At the end of each arm of a quadcopter, a housing joins the 25 mm carbon tube to the motor and covers the motor's drive. Take the crossing of tube and motor axes as datum, x outward, z up. The motor's base, 67 mm across, closes the housing from below: an O-ring of 1.8 mm cord seals the gap between the housing's rim at z = -31 and the base's at z = -32.4. The base takes M3 screws at (±13, ±23.5); the 60 mm round drive board lies on it, its top at z = -27.4. An antenna stands on top at z = 17: in front on two 2.9 mm screws from inside at (7.5, ±5.5), behind, 52 mm across about (16, 0), on M3 screws from above at (17, ±8.3). Each is fed through an opening at (20, 0), into which the front one's 8 mm foot is glued. A lamp lens, 26 high and 10 wide, faces outward; it reaches from x = 28 to 32.5, centred on z = 0. The leads come in through the tube. The rotor lifts 40 N and twists with 1.3 N m. Rain and motor heat; 40,000 a year.

The housing carries load, sheds heat and needs thin, closed walls, so I die-cast it in aluminium A380. Both antenna patterns go into every casting, and one die then serves front and rear arms.

A drum 67 mm across covers the drive, and a narrower column rises from it to the antenna's seat; walls are 1.8 mm. Four bosses come down onto the board and clamp it against the motor's base. Their screws enter from above, on the drum's shoulder beside the column; behind they go in before the antenna, which overhangs the outer two. Set dry, the screws' heads and the antenna's seat would let rain creep in to the drive, so both are set in silicone sealant: a ring under each head, and an unbroken bead round the seat, outside all its openings. The sealant is a neutral-cure one, which gives off no acid that would attack the aluminium or the board. It must be renewed whenever a screw or the antenna has been out.

Each boss runs out to the drum's wall at its full width, down to z = -27.4. A round boss would stand only 0.7 mm off the wall, and the die's core would have a fin there, 2.6 mm high and at most 0.7 mm thick, that soon breaks.

The tube's seat is bored to 25.1 mm over 33 mm, which leaves a film of glue. A vertical hole at x = -32 takes a pressed 4 mm pin that sets the angle and secures the bond. The thrust bends this joint with at most 40 N × 39 mm = 1.56 N m, and the rotor's twist bends it sideways with 1.3 N m. Together that is √(1.56² + 1.3²) = 2.0 N m, taken by a round of 30 to 31 mm with a gusset below; two bands stiffen the round further in. The web under the tube is cored out.

The part in CadQuery (millimetres):

```python
"""Tip housing."""

import math
import cadquery as cq

ARM_D = 25
GLUE = 0.1
CROSS_PIN = 4
DOWEL_PRESS = 0.02
TIP_PIN_X = -32
MOTOR_D, SKIRT_Z, TIP_TOP, TIP_WALL = 67, -31, 17, 1.8
CLAMP_D, CLAMP_END, CLAMP_WEB, TUBE_END = 31, -39, -24, -6
CLAMP_BANDS = (-20, -11)
COLUMN = [(31.2, 17.5, 10.5), (-5, 17.5, 5)]  # outlines give the left half: x, y, corner radius
LAMP_WIDTH, LAMP_HEIGHT, LAMP_X = 10, 26, 27.5
POD_SCREWS = [(7.5, 5.5), (7.5, -5.5)]
RTK_SCREWS = [(17, 8.3), (17, -8.3)]
RTK_BOSS = 7
COAX_X, COAX_D = 20, 8
MOTOR_SCREWS = [(sx * 13, sy * 23.5) for sx in (1, -1) for sy in (1, -1)]
MOTOR_SCREW_Z = -22.3
DRIVE_Z = -29
BOARD = 1.6


def x_up(body):
    """Turns a body built along z to lie along x."""
    return body.rotate((0, 0, 0), (0, 1, 0), 90)


def slope(degrees):
    return math.tan(math.radians(degrees))


def polar(r, degrees):
    return r * math.cos(math.radians(degrees)), r * math.sin(math.radians(degrees))


def both(half):
    """A whole outline, anticlockwise, from its left half."""
    return [*half, *[(x, -y, r) for x, y, r in reversed(half)]]


def oblong(x0, x1, y0, y1, r=0.0):
    return [(x1, y1, r), (x0, y1, r), (x0, y0, r), (x1, y0, r)]


def centred(length, width, r=0.0):
    return oblong(-length / 2, length / 2, -width / 2, width / 2, r)


def outline(corners, z=0.0, inset=0.0):
    """The wire at height z round anticlockwise corners (x, y, radius), drawn in by inset."""
    points, bends = [cq.Vector(x, y, z) for x, y, _ in corners], []
    for k, spot in enumerate(points):
        a = (spot - points[k - 1]).normalized()
        b = (points[(k + 1) % len(points)] - spot).normalized()
        turn = math.atan2(a.cross(b).z, a.dot(b))
        inward = cq.Vector(-a.y - b.y, a.x + b.x, 0).normalized()
        spot = spot + inward * (inset / math.cos(turn / 2))
        r = corners[k][2] and max(corners[k][2] - (inset if turn > 0 else -inset), 0.3)
        run, sag = r * math.tan(abs(turn) / 2), math.copysign(r / math.cos(turn / 2) - r, turn)
        bends.append((spot - a * run, spot + inward * sag, spot + b * run) if r else (spot,))
    edges = []
    for bend, following in zip(bends, bends[1:] + bends[:1]):
        if len(bend) > 1:
            edges.append(cq.Edge.makeThreePointArc(*bend))
        edges.append(cq.Edge.makeLine(bend[-1], following[0]))
    return cq.Wire.assembleEdges(edges)


def loft(wires):
    return cq.Workplane(obj=cq.Solid.makeLoft(wires, True))


def stack(corners, *levels):
    """A solid through one outline at levels (z, inset): drafted walls and chamfers. A level may bring its own corners."""
    return loft([outline(level[2] if len(level) > 2 else corners, level[0], level[1]) for level in levels])


def drafted(corners, z0, z1, draft=1.0):
    """An extrusion from z0 that narrows toward z1."""
    return stack(corners, (z0, 0), (z1, abs(z1 - z0) * slope(draft)))


def turned(*profile):
    """A solid of revolution about z through (radius, z)."""
    return cq.Workplane("XZ").polyline(list(profile)).close().revolve(360, (0, 0, 0), (0, 1, 0))


def peg(d, z0, z1, draft=0.0):
    """A pin or boss along z, d across at z0, that narrows toward z1."""
    return turned((0, z0), (d / 2, z0), (d / 2 - abs(z1 - z0) * slope(draft), z1), (0, z1))


def spots(points, body):
    """A copy of the body at each point."""
    return cq.Workplane("XY").pushPoints(points).eachpoint(lambda loc: body.val().moved(loc))


def column(wall=0.0):
    """The drafted column over the skirt; with wall, the room inside it."""
    foot = SKIRT_Z + 0.5
    lean = (TIP_TOP - SKIRT_Z) * slope(1.5) / (TIP_TOP - foot)
    levels = (SKIRT_Z if wall else foot, TIP_TOP - wall)
    return stack(both(COLUMN), *[(z, wall * math.hypot(1, lean) + (z - foot) * lean) for z in levels])


def skirt(wall=0.0):
    """The drum over the motor drive; with wall, the room in it."""
    r, low = MOTOR_D / 2 - wall, SKIRT_Z - bool(wall)
    return turned((0, low), (r, low), (r - 0.2, -24.5 - wall * 0.4), (r - 3 + wall * 0.6, -21.8 - wall), (0, -20 - wall))


def screw_boss(x, y):
    """A motor screw's boss. It runs out to the drum's wall, so that the die's core has no thin fin between them."""
    r, far = 4.3, math.hypot(x, y)
    boss = drafted([(far + 7, r, 0), (far - r, r, r - 0.05), (far - r, -r, r - 0.05), (far + 7, -r, 0)], -22.5, DRIVE_Z + BOARD, 3)
    return boss.intersect(skirt(TIP_WALL / 2)).rotate((0, 0, 0), (0, 0, 1), math.degrees(math.atan2(y, x)))


def arch(x, r):
    """The section of the tube clamp where it stands on the skirt."""
    foot, (y, z) = r + 0.65, polar(r, 1.5)
    return (
        cq.Workplane("YZ", origin=(x, 0, 0))
        .moveTo(-foot, -24)
        .lineTo(foot, -24)
        .lineTo(y, z)
        .threePointArc((0, r), (-y, z))
        .close()
        .val()
    )


def clamp_pocket():
    """Cores out the web under the tube."""
    return drafted(oblong(CLAMP_WEB + TIP_WALL, TUBE_END - 0.5, -14, 14, 1), -25, -8, 2).cut(x_up(peg(ARM_D + 4, CLAMP_END, 0)))


def lamp_window():
    return x_up(stack(centred(LAMP_HEIGHT, LAMP_WIDTH, 4), (LAMP_X, 0), (LAMP_X + 5, -5 * slope(3))))


def tip_casting():
    r = CLAMP_D / 2
    tip = skirt().union(column()).union(loft([arch(CLAMP_WEB, r), arch(0, r)]))
    for x in CLAMP_BANDS:
        tip = tip.union(loft([arch(x + step, r + rise) for step, rise in ((-3, -0.4), (-1.6, 1), (1.6, 1), (3, -0.4))]))
    tip = tip.union(x_up(turned((0, CLAMP_END), (r - 1.1, CLAMP_END), (r - 0.5, CLAMP_END + 0.6), (r - 0.2, CLAMP_WEB + 1), (0, CLAMP_WEB + 1))))
    # gusset under the tube
    tip = tip.union(x_up(stack(None, (CLAMP_END + 1, 0, oblong(13, 14.5, -2.8, 2.8)), (CLAMP_WEB + 0.5, 0, oblong(13, 21, -3.2, 3.2)))))
    # raised cheeks
    tip = tip.union(stack(None, (-22, 0, oblong(1, 19, -18.3, 18.3)), (4, 0, oblong(1.7, 13, -17.6, 17.6)), (5.5, 0, oblong(2, 12, -16, 16))))
    # the lamp's bezel
    tip = tip.union(x_up(stack(centred(LAMP_HEIGHT + 5, LAMP_WIDTH + 5, 5), (LAMP_X + 2, 0), (LAMP_X + 4.2, 0.8))))
    tip = tip.cut(skirt(TIP_WALL)).cut(column(TIP_WALL)).cut(clamp_pocket())
    for x, y in MOTOR_SCREWS:
        tip = tip.union(screw_boss(x, y))
    return (
        tip
        # each head is set in sealant
        .cut(spots(MOTOR_SCREWS, peg(6.2, MOTOR_SCREW_Z, -19, -3)))
        .cut(spots(MOTOR_SCREWS, peg(3.4, MOTOR_SCREW_Z, DRIVE_Z, -1.5)))
        .cut(spots(POD_SCREWS, peg(3.2, TIP_TOP - TIP_WALL - 1, TIP_TOP + 1)))
        .union(spots(RTK_SCREWS, peg(6.8, TIP_TOP - 1, TIP_TOP - RTK_BOSS, 3)))
        .cut(x_up(peg(ARM_D + GLUE, CLAMP_END - 1, TUBE_END)))
        .cut(x_up(peg(20, TUBE_END - 1, 0, 1.5)))
        .cut(lamp_window())
    )


result = (
    tip_casting()
    .cut(spots(RTK_SCREWS, peg(3, TIP_TOP - RTK_BOSS, TIP_TOP)))
    .cut(peg(COAX_D + GLUE, TIP_TOP - 3, TIP_TOP + 1).translate((COAX_X, 0, 0)))
    .cut(peg(CROSS_PIN - DOWEL_PRESS, -20, 20).translate((TIP_PIN_X, 0, 0)))
)
```
